- Job: join the two pod shells of a survey drone along the top seam, from inside, and line them up while they are bonded.
- Axes: x across from the seam, y aft from the wing's leading edge, z up from the floor.
- Shells: 1.2 mm thick, meeting at x 0. Their outer crown is at z 289 at y -146, z 297 at y -47 and about z 300 at y 15. It falls away by 0.026 mm per mm to each side.
- In front: a plywood frame with its rear face at y -150.
- Behind: the wing's nose slides in under the shells. Its upper face is at z 292 at y 15 and z 299 at y 38.
- Load: 20 N pulling the seam apart, from handling.
- Weather: -10 to 40 °C, light rain.
- Quantity: 120 a year.

The strip has to follow a crown that rises along its length and slopes slightly to both sides. Sintered PA12 gives that curve directly, and 120 a year needs no tool.

I make it 20 mm wide, so each shell gets a 10 mm bonding land. Over 165 mm that is 1,650 mm² a side, and 20 N puts only 0.012 MPa on the bond. It is 1.1 mm thick. Its upper face lies 1.35 mm under the pod's outer face, which leaves 0.15 mm for adhesive under the 1.2 mm shell.

It starts at the frame's rear face at y -150, where it is bonded too, and stops at y 15. There its underside is still more than 5 mm above the wing. Carried on to y 38 it would run into the wing, whose upper face has risen to z 299 by then.

The model, in CadQuery:

```python
"""Crown strip."""

import math
import cadquery as cq

SIDES = (1, -1)  # left, right
PLY = 3
FAR = 400  # reach of a cut that goes right through
POD_ROWS = [(-438, 7, 136, 123, 129, 2, 2), (-428, 30, 158, 108, 129, 2.1, 2.3), (-402, 57, 192, 92, 134, 2.2, 2.6),
            (-363, 81, 225, 80, 140, 2.4, 2.9), (-303, 98, 256, 72, 149, 2.6, 3.1), (-234, 104, 276, 70, 157, 2.9, 3.4),
            (-146, 105, 289, 72, 165, 3.2, 3.7), (-47, 104, 297, 76, 174, 3.3, 3.8), (45, 102, 301, 81, 183, 3.2, 3.8),
            (115, 100, 297, 87, 191, 3.1, 3.8), (168, 98, 293, 97, 198, 2.8, 3.7), (215, 94, 307, 112, 206, 2.5, 3.5),
            (275, 88, 335, 139, 232, 2.3, 3), (320, 79, 341, 163, 244, 2.4, 2.6), (345, 60, 318, 184, 244, 2.4, 2.3),
            (356, 36, 275, 201, 238, 2, 2)]  # y, half width, top, bottom, widest line, fullness above and below
POD_WALL, POD_DRAFT, POD_SECTIONS = 1.2, 0.026, 40
HATCH_Z = 195
LINING = POD_WALL + 0.15
STRIP_W = 20
STRIP_T = 1.1
HATCH_FRAME_Y = -153
WING_FRAME_Y = 10


def span(knots, at):
    """Index of the last knot at or before a place."""
    return sum(knot <= at for knot in knots) - 1


def running(steps):
    """Running totals of the steps, from zero."""
    totals = [0]
    for step in steps:
        totals.append(totals[-1] + step)
    return totals


def smooth(knots, rows, at):
    """The row at a place, on curves that pass through the given rows and never overshoot them."""
    steps = [b - a for a, b in zip(knots, knots[1:])]
    rates = [[(v - u) / h for u, v in zip(a, b)] for a, b, h in zip(rows, rows[1:], steps)]
    slopes = [rates[0], *([2 * p * q / (p + q) if p * q > 0 else 0 for p, q in zip(a, b)] for a, b in zip(rates, rates[1:])), rates[-1]]
    k = min(max(span(knots, at), 0), len(steps) - 1)
    t, h = (at - knots[k]) / steps[k], steps[k]
    return [(1 + 2 * t) * (1 - t) ** 2 * a + t * (1 - t) ** 2 * h * p + t * t * (3 - 2 * t) * b + t * t * (t - 1) * h * q
            for a, b, p, q in zip(rows[k], rows[k + 1], slopes[k], slopes[k + 1])]


def pod_ring(y):
    """Close points on the pod's left side at y, from keel to crown."""
    tip = POD_ROWS[0][0] - 0.6  # where the round nose would close
    knots = [math.sqrt(r[0] - tip) for r in POD_ROWS]
    half, top, bottom, mid, above, below = smooth(knots, [r[1:] for r in POD_ROWS], math.sqrt(y - tip))
    ring = []
    for turn in (math.pi * (k / 200 - 0.5) for k in range(201)):
        c, s = abs(math.cos(turn)), math.sin(turn)
        n, high = (above, top - mid) if s > 0 else (below, mid - bottom)
        r = (c ** n + abs(s) ** n) ** (-1 / n)
        ring.append((half * r * c, mid + (high - POD_DRAFT * half * r * c) * r * s))
    return ring


def pod_curve(y, inset):
    """The pod's left side at y, inset square to the skin."""
    ring, fore, aft = pod_ring(y), pod_ring(y - 0.1), pod_ring(y + 0.1)
    moved = []
    for k, (x, z) in enumerate(ring):
        a, b = ring[max(k - 1, 0)], ring[min(k + 1, 200)]
        out = cq.Vector(b[1] - a[1], 0, a[0] - b[0]).normalized() if 0 < k < 200 else cq.Vector(0, 0, 1 if k else -1)
        slope = (out.x * (aft[k][0] - fore[k][0]) + out.z * (aft[k][1] - fore[k][1])) / 0.2
        moved.append(cq.Vector(x if 0 < k < 200 else 0, y, z) - out * (inset * math.hypot(1, slope)))
    run = running(math.dist(a, b) for a, b in zip(ring, ring[1:]))
    points = [moved[0]]
    for k in range(1, 16):
        s = run[-1] * k / 16
        i = span(run, s)
        points.append(moved[i] + (moved[i + 1] - moved[i]) * ((s - run[i]) / (run[i + 1] - run[i])))
    points.append(moved[-1])
    ends = [cq.Vector(way, 0, POD_DRAFT) * (points[1] - points[0]).Length for way in SIDES]
    return cq.Edge.makeSpline(points, tangents=ends, parameters=[float(k) for k in range(17)], scale=False)


def pod_stations(inset):
    """Places along the pod at even steps over its skin."""
    start, end = POD_ROWS[0][0] + inset + 0.4, POD_ROWS[-1][0] + 0.2
    ys = [start + (end - start) * (k / 200) ** 2 for k in range(201)]
    sizes = [(ring[100][0], ring[200][1]) for ring in map(pod_ring, ys)]
    run = running(math.hypot(v - u, 1.5 * math.dist(a, b)) for u, v, a, b in zip(ys, ys[1:], sizes, sizes[1:]))
    return [smooth(run, [[y] for y in ys], run[-1] * k / (POD_SECTIONS - 1))[0] for k in range(POD_SECTIONS)]


def pod_body(inset):
    sides = [pod_curve(y, inset) for y in pod_stations(inset)]
    return cq.Solid.makeLoft([cq.Wire.assembleEdges([edge, edge.mirror("YZ")]) for edge in sides])


ys = (HATCH_FRAME_Y + PLY, WING_FRAME_Y + 5)

strip = (
    cq.Workplane("XY", origin=(0, ys[0], HATCH_Z))
    .box(STRIP_W, ys[1] - ys[0], FAR - HATCH_Z, centered=(True, False, False))
    .intersect(cq.Workplane(obj=pod_body(LINING)))
    .cut(cq.Workplane(obj=pod_body(LINING + STRIP_T)))
)

result = strip
```
